Wire up to 4.2 mm thick runs off a reel and into a pair of feed rollers. Your part leads it in on the right line and holds the ceramic eyelet that takes the wear.

Take the middle of its holder as zero, along the wire. The holder is 10 mm long there, with a reamed 9 mm hole on the wire's axis and an M4 set screw from the side at zero. The rollers are 24 mm across, with axes 23 mm beyond zero, one 14 mm below the wire's axis and the other at least 10.5 mm above it. The eyelet sits on the reel side; it has a 5 mm bore, a 7.9 mm body 3 mm long and an 11.5 mm flange, and is glued in. A knot can pull on it with 80 N towards the rollers. We build 500 machines a year.

Since the eyelet takes the rubbing, the body can be 6061, turned from bar and drilled from the nose in one pass.

The barrel is 8.95 mm and slips into the 9 mm hole. Behind it a 16 mm head bears against the holder, so a knot's 80 N goes into that shoulder and not into the set screw. The head is 4 mm thick, with a seat of 8 × 3 mm for the eyelet and 4 mm of wall round it. The 5 mm bore matches the eyelet's own.

The nose ends 12 mm from the holder's middle, which leaves 11 mm of free wire before the nip. It tapers to 6.5 mm, which also leads the barrel into its hole.

The part in build123d (millimetres):

```python
"""Inlet guide."""

from math import radians, tan
from build123d import *

RUN = 0.05
CHAMFER = 0.5
CENTRE_D = 3
INLET_POST = (10, 13)
INLET_GUIDE_D, INLET_HEAD_D, INLET_FACE, INLET_NOSE, INLET_NOSE_D = 9, 16, INLET_POST[0] / 2 + 4, -12, 6.5
EYELET_BORE, EYELET_D, EYELET_L = 5, 8, 3
ON = (Align.CENTER, Align.CENTER, Align.MIN)
UNDER = (Align.CENTER, Align.CENTER, Align.MAX)


def level(z):
    return Plane.XY.offset(z)


def outline(*corners):
    """A face through the corners (u, v) or (u, v, radius)."""
    points = [c[:2] for c in corners]
    if sum(a[0] * b[1] - a[1] * b[0] for a, b in zip(points, points[1:] + points[:1])) < 0:
        points.reverse()
    with BuildSketch(mode=Mode.PRIVATE) as sketch:
        Polygon(*points, align=None)
        for u, v, radius in (c for c in corners if len(c) == 3 and c[2]):
            fillet(sketch.vertices().sort_by_distance((u, v, 0))[0], radius)
    return sketch.sketch


def half_section(*corners):
    """What a turned piece is revolved from: corners (diameter, z) or (diameter, z, radius)."""
    return Plane.XZ * outline(*[(c[0] / 2, *c[1:]) for c in corners])


def drill(plane, points, d, depth):
    """Holes into the face that the plane lies on; a negative depth, into a face that looks the other way."""
    with Locations(*[plane.location * Pos(*p) for p in points]):
        Cylinder(d / 2, abs(depth), align=UNDER if depth > 0 else ON, mode=Mode.SUBTRACT)


def shaft_end(d, z, way, centre=False):
    """Corners of a chamfered end, in rising z; way is 1 at the upper end, and a centre hole has 60 degrees."""
    middle = [(CENTRE_D, z), (0, z - way * CENTRE_D / 2 / tan(radians(30)))] if centre else [(0, z)]
    return [(d, z - way * CHAMFER), (d - 2 * CHAMFER, z), *middle][::way]


d, neck = INLET_GUIDE_D - RUN, INLET_POST[0] / 2
with BuildPart() as part:
    revolve(half_section((0, INLET_NOSE), (INLET_NOSE_D, INLET_NOSE), (d, INLET_NOSE + 4), (d, neck), (INLET_HEAD_D, neck),
                         *shaft_end(INLET_HEAD_D, INLET_FACE, 1)))
    Hole(EYELET_BORE / 2)
    drill(level(INLET_FACE), [(0, 0)], EYELET_D, EYELET_L)

result = part.part
```
